During trials an empty 230 kg aircraft flies under a slack overhead line, and may be lifted by it. The mast holds the line's eye above the rotors. Heights run from the mast's foot, which rests in a block bored 30.2 mm and is held by an 8 mm cross bolt at 22 mm. Clamps for two 20 mm stays grip a 30 mm diameter at 135 and 169 mm. A cap with a 30.2 mm bore slides 84 mm over the top and takes a 6 mm cross bolt, 40 mm below the mast's end. The nearest rotors turn at 594 mm, and the line must start at least 550 mm above them. The lift is straight up; the mast stays on the craft outdoors. Five a year.

A straight lift of 2.3 kN hardly loads a tube. With a 2 mm wall, the section through the lower bolt hole has 143 mm² left and sees 16 MPa. The bolts matter more: the 6 mm one presses on the walls with 2,300 / (6 × 4) = 96 MPa, which 6061-T6 bears.

The tube is 1,232 mm long, so its top stands 638 mm above the rotors. It is sawn to length, cross-drilled 8.2 mm at the foot and 6.2 mm near the top, and left bare, since 6061 resists the weather.

The weakness is a side pull. The section modulus is 1,155 mm³, so about 220 N sideways at the eye would bend the mast for good. A thicker tube would not fit the clamps, and more wall would add weight for trials only. The crew must keep the line slack and overhead.

The part in CadQuery (millimetres):

```python
"""Mast."""

import cadquery as cq

POST_D = 50
PORTAL_TOP = 1600
SPINE_WALL = 3
MAST_D, MAST_WALL, MAST_TOP, MAST_BOLT_Z = 30, 2, 2785, PORTAL_TOP - POST_D / 2
CAP_BOLT = 40
MAST_FOOT = PORTAL_TOP - POST_D + SPINE_WALL

result = (
    cq.Workplane("XY")
    .circle(MAST_D / 2)
    .circle(MAST_D / 2 - MAST_WALL)
    .extrude(MAST_TOP - MAST_FOOT)
    .copyWorkplane(cq.Workplane("XZ", origin=(0, -MAST_D / 2, 0)))
    .moveTo(0, MAST_BOLT_Z - MAST_FOOT)
    .hole(8.2, MAST_D)
    .moveTo(0, MAST_TOP - CAP_BOLT - MAST_FOOT)
    .hole(6.2, MAST_D)
)
```
